An actuator tilts a table top by pushing on its frame, a painted mild steel tube 40 mm wide with a flat underside. Two equal pieces, one on each side of the actuator's eye, which is the square-cut end of a 20 mm round rod and reaches 10 mm past the pin's axis, hold its 6.35 mm pin 20.5 mm below the tube. The push reaches 1500 N, shared by both, and leans 53° to 56° from the tube's normal, across the tube. The shop needs 200 pieces a year for indoor use.

Most of the push acts across the plate: 750 N × sin 56° = 620 N, 20.5 mm below the weld, or 12.7 N m. A root 32 mm long and 5 mm thick takes this at about 15 MPa. The pin presses on its hole with 750 / (6.35 × 5) = 24 MPa.

S235 is the frame's own steel, so the plate welds to it simply and is painted with it. The blank is cut by laser. Its root leaves 4 mm of tube on each side for the bead, and it narrows to an end of 12 mm radius about the pin. The rod's end keeps over 6 mm to the tube as it swings. The hole is drawn at the pin's nominal size, but the laser cuts it at 6 mm, and both plates are reamed together to 6.35 mm after welding so that the pin enters straight.

CAD program (build123d, mm):

```python
"""Deck lug."""

import math
from build123d import *

PLATE_T = 5  # the plate's thickness
LUG_R = 12
LUG_ROOT = 32
EYE_PIN_HOLE = 6.35
DECK_EYE_W = -118
FRAME_H = 20
BED_T = 19.5
BED_TOP = -58
FRAME_TOP = BED_TOP - BED_T
FRAME_UNDER = FRAME_TOP - FRAME_H
UP = (0, 0, 1)
UNDER = (Align.CENTER, Align.CENTER, Align.MAX)


def bore(d, depth):
    Cylinder(d / 2, depth, align=UNDER, mode=Mode.SUBTRACT)


def eye_plate(root, length, r):
    """A plate that narrows from its root at x = -length to a round end about the origin."""
    reach = math.hypot(length, root / 2)
    lean = math.atan2(root / 2, length) - math.asin(r / reach)
    tip = (r * math.sin(lean), r * math.cos(lean))
    with BuildSketch() as plate:
        with BuildLine():
            Polyline(tip, (-length, root / 2), (-length, -root / 2), (tip[0], -tip[1]))
            ThreePointArc(tip, (r, 0), (tip[0], -tip[1]))
        make_face()
    return plate.sketch


root = LUG_ROOT
length = FRAME_UNDER - DECK_EYE_W
r = LUG_R
hole = EYE_PIN_HOLE

with BuildPart() as plate:
    extrude(eye_plate(root, length, r), amount=PLATE_T, dir=UP)
    with Locations((0, 0, PLATE_T)):
        bore(hole, PLATE_T)

result = plate.part
```
